Between a printer's moving carriage and its 280 °C nozzle heater, this part holds the hot end and keeps its upper half cool. Datum is the vertical filament axis at the height of the two M3 mounting screws; x points to the fan, y away from the carriage. The carriage's flat face is at y = −11, with the screws at x = −1.5 and 6.5. A slot in that face, from z = 3.4 to 8.7, has a mouth flared by 10° over 3 mm, and can stop rotation. From below comes a 6 mm steel shank, up to z = −4, bringing 7 W; the heater's top is at z = −26. A tube fitting with an M5 stud 7 mm long goes in on top; from its stud a 4 mm plastic liner runs down into the shank. The fan's air guide seats at x = 10, with M3 screws at y = −6.5, z = −19.5 and 12.5. 30,000 a year.

The air comes along x, so the cooling channels run along x too. That makes the part a slice of one extruded profile in aluminium 6063-T6: 20 mm thick, 25.5 mm deep and 40 mm high. Sawing gives the fins at no extra cost, and only the holes are left to machine. Channels 3 mm wide lie behind a 1.5 mm outer fin.

The profile also carries a wedge-shaped rib, 2.8 mm high. It is 0.04 mm oversize on each flank, so the screws draw it tight into the slot's mouth. Two screws on one level would resist turning poorly by themselves.

The shank sits in a 6 mm reamed bore, pressed against its wall by three M3 set screws. Above it a 4.1 mm bore passes the liner, up to the M5 thread. The underside is at z = −23.5, 2.5 mm clear of the heater.

The model, in CadQuery:

```python
"""Heat sink. The filament axis stands at y = 35 here, so every y is 35 more than in the brief; x and z are the same."""

import math
import cadquery as cq

FITTING_STUD = 7
NOZZLE_Y = 35
SLED_FRONT = 24
SINK_HALF, SINK_FRONT, SINK_Z, SINK_CORNER = 10, 49.5, (-23.5, 16.5), 9
SINK_SCREW_X, SINK_SET_SCREWS = (-1.5, 6.5), (-20, -13.5, -7)
RUN_SLOT = (3.4, 8.7)  # the belt's free run passes through the carriage here
WEDGE_HIGH, WEDGE_ANGLE, WEDGE_GRIP = 2.8, 10, 0.04  # a rib of the sink's profile wedges into that slot's mouth
BREAK_D = 6
BREAK_Z = (-31, -4)
FAN_HOLES = 32
FAN_AT = (44.5, -3.5)
FAN_SCREW_Y = FAN_AT[0] - FAN_HOLES / 2
FAN_SCREW_Z = (FAN_AT[1] - FAN_HOLES / 2, FAN_AT[1] + FAN_HOLES / 2)


def wedge_outline(deep, grip=0):
    """In y and z: the flared mouth of the free run's slot, or the sink's rib in it."""
    flare = lambda y: (y - SLED_FRONT + WEDGE_HIGH + 0.2) * math.tan(math.radians(WEDGE_ANGLE)) + grip
    ys = (SLED_FRONT - deep, SLED_FRONT)
    return [(y, RUN_SLOT[0] - flare(y)) for y in ys] + [(y, RUN_SLOT[1] + flare(y)) for y in reversed(ys)]


def across_x(x=-SINK_HALF):
    """The workplane across x, with y and z as its axes."""
    return cq.Workplane("YZ", origin=(x, 0, 0))


def bore(d, bottom, top):
    """A hole on the filament axis."""
    return cq.Workplane("XY", origin=(0, NOZZLE_Y, bottom)).circle(d / 2).extrude(top - bottom)


def rounded_block(inset):
    """A block that follows the round front, set in from it."""
    return (
        across_x()
        .center(SINK_FRONT - 20, mid)
        .rect(40 - 2 * inset, high - 2 * inset)
        .extrude(2 * SINK_HALF)
        .edges("|X")
        .fillet(SINK_CORNER - inset)
    )


SINK_THREAD, SINK_BORE = 6.5, 4.1
mid, high = sum(SINK_Z) / 2, SINK_Z[1] - SINK_Z[0]

# the gap between the fins that follow the round front
fins = (
    rounded_block(1.5)
    .cut(rounded_block(4.5))
    .intersect(
        across_x()
        .moveTo(NOZZLE_Y + 15, mid)
        .rect(20, high)
        .extrude(2 * SINK_HALF)
    )
    .edges("|X")
    .edges("<Y")
    .fillet(0.45)
)

# a spine for the heat break, pads for the screws, and the rib that keeps it from turning
sink = (
    across_x()
    .moveTo(SLED_FRONT, SINK_Z[0])
    .rect(SINK_FRONT - SLED_FRONT, high, centered=False)
    .extrude(2 * SINK_HALF)
    .edges("|X and >Y")
    .fillet(SINK_CORNER)
    .cut(fins)
    .union(across_x().polyline(wedge_outline(WEDGE_HIGH, WEDGE_GRIP)).close().extrude(2 * SINK_HALF))
    .cut(across_x().center(NOZZLE_Y + 7, mid).slot2D(high - 12, 3, 90).extrude(2 * SINK_HALF))
)
for z, long in ((6.3, 6), (-9.7, 12.5)):
    sink = sink.cut(across_x().center(SLED_FRONT + 3.6, z).slot2D(long, 4, 90).extrude(2 * SINK_HALF))

# point of the drill before the reamer
drill_point = cq.Workplane(
    obj=cq.Solid.makeCone(BREAK_D / 2 - 0.1, 0.9, 1.2, pnt=cq.Vector(0, NOZZLE_Y, BREAK_Z[1] + 0.5))
)
set_screws = across_x().pushPoints([(NOZZLE_Y, z) for z in SINK_SET_SCREWS]).circle(1.5).extrude(SINK_HALF)
fan_screws = (
    across_x(SINK_HALF)
    .pushPoints([(FAN_SCREW_Y, z) for z in FAN_SCREW_Z])
    .circle(1.5)
    .extrude(-SINK_THREAD - 1)
)
sink_screws = (
    cq.Workplane("XZ", origin=(0, SLED_FRONT, 0))
    .pushPoints([(x, 0) for x in SINK_SCREW_X])
    .circle(1.5)
    .extrude(-SINK_THREAD)
)

result = (
    sink.cut(bore(SINK_BORE, *SINK_Z))
    .cut(bore(BREAK_D, SINK_Z[0], BREAK_Z[1] + 0.5))
    .cut(drill_point)
    .cut(bore(5, SINK_Z[1] - FITTING_STUD - 1, SINK_Z[1]))
    .cut(set_screws)
    .cut(fan_screws)
    .cut(sink_screws)
)
```
